The lower stern of our drone is a removable fairing round the battery tube, drawn off aft to reach the battery. You have its right half; the left one is joined to it for good. 300 a year.

Datum: x forward from the middle thruster's axis, w out from the centre plane, z up from the keel. The hull's outer surface is given.

- Tube: 68 across, axis z 59, rear end x −192.
- Side cover: edge at x −12.6, below the arm root.
- Arm root: 84 high about z 177. Its nose has a radius of 42 about x −9.5, and from there it runs straight aft. A screw head, 7.6 across, stands in at z 127 on the centre plane and reaches aft to x −61.5.
- Ducts: 95 across, axes at w 81, z 177, behind the arms. The fairing passes under them when it is drawn off.
- Chassis: its foot shows in the hull from x −51 forward, up to z 54 there. Above the foot stands the rim of its jet outlet, which reaches aft to x −40 and up to z 116.
- Hand screw: 14 mm shank along the tube's axis, head at x −248. It tightens on the battery's lid.
- A soft bumper covers everything below about z 50. Its tabs have 3.3 holes at (x, w, z) = (−76, 54, 67), (−138, 47, 67), (−216, 25, 62), (−100, 7, 12) and (−170, 7, 16).

It floods, and must take knocks through the bumper.

A flooded fairing carries no pressure, so a 3 mm skin of injection-moulded ABS is enough. ABS also cements well to the left half. The skin follows the hull and stops 0.4 short of arm root, chassis and bumper.

The upper three bumper tabs meet 7 mm bosses that grow from the skin. The lower two lie near the keel, where this piece has no skin. Two cross frames at x −100 and −170 reach down to them behind the bumper, and end in bosses of their own. The pilot holes are 2.4 across, for 2.9 thread-forming screws.

The frames are hollowed to a radius of 34.8, so they slide on the tube with 0.8 of play. They guide the fairing on and pass knocks to the tube. On the way its upper edges pass under the ducts with only 0.3 to spare. That is less than the play, and by then the rear frame has left the tube, so the fairing can also tip and rub there. The outer corners of these edges must be bevelled by 1.5, which leaves 1.0: enough for the play if the fairing is held level. The frames begin at w 7, which leaves a way for air and water along the keel.

At the stern the skin is flattened at x −248 for the hand screw's head, with a 14.6 hole for its shank. A shallow recess inside the wall below the arm root clears the arm's screw.

The part in build123d (millimetres):

```python
"""Starboard battery cover."""

import math
from functools import cache
from build123d import *

THRUST_Z = 177  # height of the sway and surge axes
SWAY_X = 84
TUBE_Z = 59  # battery tube
HALF_BEAM = 66
WALL = 3
SEAM = 0.4  # between two covers
DRAFT = 1
RIBS = [
    (-256, 297, -49, 283, 32, 46, 56), (-254, 333, -47, 289, 25, 48, 55), (-224, 332, -44, 295, 25, 58, 56), (-172, 341, -35, 299, 29, 68, 56),
    (-107, 343, -20, 302, 31, 71, 56), (-49, 344, 0, 303, 31, 72, 56), (12, 342, 30, 303, 32, 73, 55), (66, 341, 70, 303, 33, 76, 56),
    (113, 338, 110, 298, 33, 78, 57), (156, 333, 138, 292, 32, 76, 59), (190, 327, 157, 283, 30, 71, 60), (218, 322, 165, 276, 27, 63, 59),
    (249, 317, 169, 270, 30, 65, 57), (268, 285, 173, 266, 37, 78, 59), (267, 246, 177, 262, 37, 80, 56), (252, 218, 182, 257, 30, 67, 49),
    (228, 211, 188, 247, 25, 57, 46), (222, 211, 191, 232, 30, 60, 48), (223, 197, 191, 206, 34, 58, 49), (222, 164, 191, 172, 35, 51, 51),
    (225, 129, 191, 134, 33, 46, 55), (224, 95, 188, 102, 31, 46, 61), (222, 59, 175, 76, 32, 53, 65), (210, 32, 156, 60, 36, 64, 63),
    (176, 15, 129, 48, 41, 74, 62), (135, 6, 101, 43, 42, 74, 62), (84, 1, 66, 44, 41, 78, 61), (31, 0, 25, 45, 40, 81, 62),
    (-27, 0, -12, 47, 39, 84, 65), (-88, 0, -38, 50, 39, 81, 66), (-146, 3, -53, 54, 37, 74, 66), (-198, 6, -59, 57, 35, 63, 63),
    (-245, 14, -62, 59, 36, 57, 60), (-254, 45, -63, 62, 39, 59, 58), (-247, 77, -62, 66, 36, 59, 58), (-208, 101, -59, 72, 30, 59, 60),
    (-154, 110, -52, 79, 28, 68, 62), (-109, 115, -42, 89, 31, 80, 62), (-64, 123, -27, 105, 32, 80, 59), (-64, 128, -14, 130, 30, 72, 58),
    (-64, 159, -11, 160, 31, 71, 62), (-65, 193, -11, 192, 32, 71, 62), (-64, 219, -12, 220, 32, 69, 59), (-68, 221, -22, 244, 32, 68, 60),
    (-112, 230, -32, 259, 28, 60, 62), (-159, 234, -40, 267, 23, 44, 63), (-207, 245, -45, 273, 22, 34, 61), (-242, 262, -47, 278, 28, 37, 58),
]
SHOULDER_Z, SHOULDER_LEAN = 298, 0.48  # the facet that carries the upper fin
SHOULDER = [(-268, 4), (-235, 21), (-192, 35.5), (-160, 45), (-120, 54), (-80, 60.5), (-40, 64.4), (10, 65.6), (60, 65.4), (110, 63.6), (150, 59.8), (180, 55.6), (205, 52), (240, 50)]  # x, w
TAIL_FACET = ((-251, 300), (-224, 331))
RECESS_W, RECESS_R, RECESS_SLOPE = 59, 42.6, 1.8  # the trough that holds the grille and the arm
SADDLE_X = -9.5
SADDLE_R = 42
BATTERY_SEAM_X = -13
OUTLET = [(0, 11), (-16, 11), (-29, 13.5), (-36.5, 27), (-37, 55), (-35, 82), (-27.5, 103), (-13, 112.5), (10, 106.5), (27, 95), (37, 72), (42, 42), (40.5, 22), (31, 12.5), (17, 11)]
OUTLET_RIM = 3
FORK_AFT, FORK_FORE, BUMPER_Z = -51, 57, 54
STERN_BUMPER_EDGE = [(FORK_AFT, BUMPER_Z), (-100, 53), (-160, 51.5), (-210, 48.5), (-262, 43)]
EAR_Z = 67
EAR_BOSS = 7
STERN_EARS = [(-76, 54, EAR_Z), (-138, 47, EAR_Z), (-216, 25, 62)]
STERN_FRAME_W, STERN_BOSS_END = 7, 17  # w where the battery cover's frames begin, and where their bosses end
STERN_KEEL_EARS = [(-100, STERN_FRAME_W, 12), (-170, STERN_FRAME_W, 16)]  # one at the foot of each frame
TAP_PILOT = 2.3
KNOB_X, KNOB_SHANK = -248, 14  # the seat of the battery cover's hand screw, and its shank
SADDLE_TUBE_PLAY = 0.8
ANCHOR_X = (-55.3, -43.2)
ARM_SCREW_DZ = 50
TUBE_R = 34
X, Y, Z = Vector(1, 0, 0), Vector(0, 1, 0), Vector(0, 0, 1)
SIDE = Plane.XZ  # sketches on it run out to starboard
SUBTRACT = Mode.SUBTRACT


def tan(degrees):
    return math.tan(math.radians(degrees))


def rod(at, way, d, length, draft=0):
    """A pin from a point along a direction; with draft it narrows toward its end."""
    plane = Plane(at, z_dir=way)
    return Solid.make_cone(d / 2, d / 2 - length * tan(draft), length, plane) if draft else Solid.make_cylinder(d / 2, length, plane)


def peg(x, z, w0, w1, d, draft=0):
    """A pin across the hull from w0 to w1, d across at w0."""
    return rod((x, -w0, z), -Y if w1 > w0 else Y, d, abs(w1 - w0), draft)


def lug(plane, r, reach, length, draft):
    """A boss along the plane's z, tied to a wall on its x side; it widens toward its end."""
    rims = []
    for z, a in ((0, r), (length, r + length * tan(draft))):
        points = [plane.from_local_coords((x, y, z)) for x, y in ((0, a), (-a, 0), (0, -a), (reach, -a), (reach, a), (0, a))]
        rims.append(Wire([Edge.make_three_point_arc(*points[:3]), *(Edge.make_line(p, q) for p, q in zip(points[2:], points[3:]))]))
    return Solid.make_loft(rims, ruled=True)


def block(xs, ys, zs):
    low = [min(v) for v in (xs, ys, zs)]
    return Solid.make_box(*(abs(b - a) for a, b in (xs, ys, zs)), Plane(low))


def loop(plane, *runs):
    """A closed wire: a run of two points is a line, a longer one a spline, and lines close the gaps."""
    runs = [[plane.from_local_coords(p) for p in (run if isinstance(run, list) else [run])] for run in runs]
    edges = []
    for run, following in zip(runs, runs[1:] + runs[:1]):
        if len(run) > 1:
            edges.append(Edge.make_spline(run) if len(run) > 2 else Edge.make_line(*run))
        if (run[-1] - following[0]).length > 1e-6:
            edges.append(Edge.make_line(run[-1], following[0]))
    return Wire(edges)


def across(*runs, w0=-1, w1=90):
    """An outline in the side view, carried across the hull."""
    return Solid.extrude(Face(loop(SIDE.offset(w0), *runs)), -Y * (w1 - w0))


def rib_net(inset):
    """Four control points for each rib, moved in by inset."""
    net = []
    for px, pz, qx, qz, straight, full, shoulder in RIBS:
        p, q = Vector(px, 0, pz), Vector(qx, 0, qz)
        net.append([p, p + (q - p).normalized() * straight * tan(2) - Y * straight, q + (p - q) * full / 100 - Y * shoulder, q - Y * HALF_BEAM])
    moved = []
    for before, rib, after in zip(net[-1:] + net, net, net[1:] + net[:1]):
        row = []
        for k, point in enumerate(rib):
            run = (after[k] - point).normalized() + (point - before[k]).normalized()
            legs = [-Y] + [b - a for a, b in zip(rib, rib[1:])]
            inward = [run.cross(leg).normalized() for leg in legs] + [Y]
            a, b = inward[k], inward[k + 1 if k else 0]
            row.append(point + (a + b) * (inset / (1 + a.dot(b))))
        moved.append(row)
    return moved


@cache
def hull(inset=0):
    """The starboard half of the hull as a solid; with inset, the same that much under the skin."""
    net, faces, rims = rib_net(inset), [], ([], [])
    for a, b, c, d in zip(net[-1:] + net, net, net[1:] + net[:1], net[2:] + net[:2]):
        patch = [[(p + q * 4 + r) / 6, (q * 2 + r) / 3, (q + r * 2) / 3, (q + r * 4 + s) / 6] for p, q, r, s in zip(a, b, c, d)]
        faces.append(Face.make_bezier_surface(patch))
        rims[0].append(Edge.make_bezier(*patch[0]))
        rims[1].append(Edge.make_bezier(*patch[3]))
    body = Solid(Shell(faces + [Face(Wire(rim)) for rim in rims]))
    if body.volume < 0:
        body = Solid(body.wrapped.Reversed())
    drop, slant = 30, math.hypot(1, SHOULDER_LEAN)
    edge = [(x, -(w + drop * SHOULDER_LEAN - inset * slant * (1.15 if x < -200 else 1))) for x, w in SHOULDER]
    shoulder = Solid.extrude(Face(loop(Plane.XY.offset(SHOULDER_Z - drop), edge, (edge[-1][0], -130), (edge[0][0], -130))), Vector(0, SHOULDER_LEAN, 1) * 90)
    low, high = (Vector(x, 0, z) for x, z in TAIL_FACET)
    out = ((high - low).cross(Y).normalized() - Y * tan(3)).normalized()
    tail = Solid.make_box(120, 120, 40, Plane(low - out * inset, x_dir=high - low, z_dir=out).shift_origin(low - out * inset)).translate(-(high - low).normalized() * 40 - out.cross(high - low).normalized() * 60)
    return body.cut(shoulder).cut(tail)


def trough(x0, x1, z, r, inset):
    """A recess in the flat side with round ends and sloping walls, or the room behind it."""
    r += inset * (math.hypot(1, RECESS_SLOPE) - RECESS_SLOPE)
    rims = []
    for w in (RECESS_W - inset, HALF_BEAM + 2):
        plane, wide = SIDE.offset(w), r + (w - RECESS_W + inset) * (RECESS_SLOPE if r > 20 else 0.7)
        at = plane.from_local_coords
        rims.append(Wire([Edge.make_line(at((x0, z - wide)), at((x1, z - wide))), Edge.make_three_point_arc(at((x1, z - wide)), at((x1 + wide, z)), at((x1, z + wide))),
                          Edge.make_line(at((x1, z + wide)), at((x0, z + wide))), Edge.make_three_point_arc(at((x0, z + wide)), at((x0 - wide, z)), at((x0, z - wide)))]))
    return Solid.make_loft(rims, ruled=True)


@cache
def skin(inset=0):
    """The hull with the trough for grille and arm."""
    return hull(inset).cut(trough(-100, SWAY_X, THRUST_Z, RECESS_R, inset))


def outlet_line(grow):
    """The bottom outlet's outline in the side view, grown by that much."""
    points = [Vector(p) for p in OUTLET]
    return [tuple(p + (b - a).normalized().cross(Z) * -grow)[:2] for a, p, b in zip(points[-1:] + points, points, points[1:] + points[:1])]


def outlet(grow, draft):
    """The outlet's passage, grow larger at the skin; with positive draft it widens outward."""
    rims = []
    for w in (0, HALF_BEAM + 4):
        rims.append(Wire([Edge.make_spline([Vector(x, -w, z) for x, z in outlet_line(grow + (w - HALF_BEAM) * tan(draft))], periodic=True, parameters=outlet_steps())]))
    return Solid.make_loft(rims, ruled=True)


def outlet_steps():
    steps = [0]
    for a, b in zip(OUTLET, OUTLET[1:] + OUTLET[:1]):
        steps.append(steps[-1] + math.dist(a, b))
    return steps


def fork_zone(grow=0):
    """Where the chassis' foot shows between the bumpers, below the rim of its outlet."""
    aft, fwd, top = FORK_AFT - grow, FORK_FORE + grow, BUMPER_Z + grow
    return across((aft, -5), [(aft, top), (-44.5 - grow, 59), (-41.5 - grow, 68), (-39 - grow, 78)], [(38 + grow, 78), (43 + grow, 67), (48.5 + grow, 58), (fwd, top)], (fwd, -5))


def saddle_zone(grow):
    """Where the arms' root shows; it is a little higher on the centre plane, for the covers' draft."""
    return lug(Plane((SADDLE_X, -90, THRUST_Z), x_dir=-X, z_dir=Y), SADDLE_R + grow - (90 - RECESS_W) * tan(0.7), 80, 91, 0.7)


def stern_bumper_zone(grow=0):
    return across((FORK_AFT + 3 * bool(grow), -5), (FORK_AFT + 3 * bool(grow), BUMPER_Z + grow), [(x, z + grow) for x, z in STERN_BUMPER_EDGE], (-262, -5))


def battery_zone(grow=0):
    return block((-270, BATTERY_SEAM_X + grow), (1, -90), (-5, THRUST_Z))


def inside(shapes, inset=WALL / 2):
    """Bosses and ribs, ended in the middle of the wall."""
    return [s for shape in shapes for s in shape.intersect(hull(inset)).solids()]


def ear_bosses(places):
    return inside([peg(x, z, w, 70, EAR_BOSS, -DRAFT) for x, w, z in places])


def ear_pilots(places):
    return [peg(x, z, w, w + 7.5, TAP_PILOT + 0.1, DRAFT) for x, w, z in places]


def knob_hole():
    return rod((-230, 0, TUBE_Z), -X, KNOB_SHANK + 0.6, 30)


def tail_skin(inset):
    """The skin, flattened where the hand screw bears."""
    x = KNOB_X + inset
    return skin(inset).cut(Solid.extrude(Face(loop(Plane.XY, (x - tan(0.7), 1), (x + 60 * tan(0.7), -60), (x - 30, -60), (x - 30, 1))), Z * 100))


def arm_screw_room():
    """In the battery cover's wall, for the lower arm screw's head."""
    return web(ANCHOR_X[0] - 6.8, ANCHOR_X[0], THRUST_Z - ARM_SCREW_DZ - 5, THRUST_Z, -1, 5, DRAFT)


@cache
def make_starboard_battery_cover():
    with BuildPart() as cover:
        add(tail_skin(0).intersect(battery_zone()).solids())
        add(tail_skin(WALL), mode=SUBTRACT)
        for cut in (saddle_zone(SEAM), fork_zone(SEAM), outlet(OUTLET_RIM + SEAM, 0), stern_bumper_zone(SEAM), knob_hole(), arm_screw_room()):
            add(cut, mode=SUBTRACT)
        add(ear_bosses(STERN_EARS) + [stern_frame(*place) for place in STERN_KEEL_EARS])
        add(ear_pilots(STERN_EARS + STERN_KEEL_EARS) + [rod((-180, 0, TUBE_Z), X, 2 * (TUBE_R + SADDLE_TUBE_PLAY), 90)], mode=SUBTRACT)
    return cover.part


def stern_way(x, z):
    """Outboard of a stern frame's boss."""
    return peg(x, z, STERN_BOSS_END, 90, EAR_BOSS + 0.6, -0.6)


def stern_frame(x, w, z):
    """A rib that slides on the battery tube and reaches behind the bumper to hold its keel. Air and water pass between it and its twin."""
    with BuildPart() as frame:
        add(inside([Solid.make_loft([loop(SIDE.offset(v), (x - t, z), (x + t, z), (x + t, 125), (x - t, 125)) for v, t in ((w, 0.8), (HALF_BEAM, 1.4))], ruled=True)]))
        add(peg(x, z, w, STERN_BOSS_END, EAR_BOSS, -DRAFT))
        add([stern_bumper_zone(SEAM).cut(hull(WALL + 0.25)), stern_way(x, z)], mode=SUBTRACT)
    return frame.part


def drafted(points, w0, w1, shrink):
    """An outline in the side view whose corners each move by their (dx, dz) in shrink between w0 and w1."""
    return Solid.make_loft([loop(SIDE.offset(w0), *points), loop(SIDE.offset(w1), *[(x + dx, z + dz) for (x, z), (dx, dz) in zip(points, shrink)])], ruled=True)


def web(x0, x1, z0, z1, w0, w1, draft=0.6):
    """A rectangular rib that narrows from w0 to w1."""
    d = abs(w1 - w0) * tan(draft)
    return drafted([(x0, z0), (x1, z0), (x1, z1), (x0, z1)], w0, w1, [(d, d), (-d, d), (-d, -d), (d, -d)])


result = make_starboard_battery_cover()
```
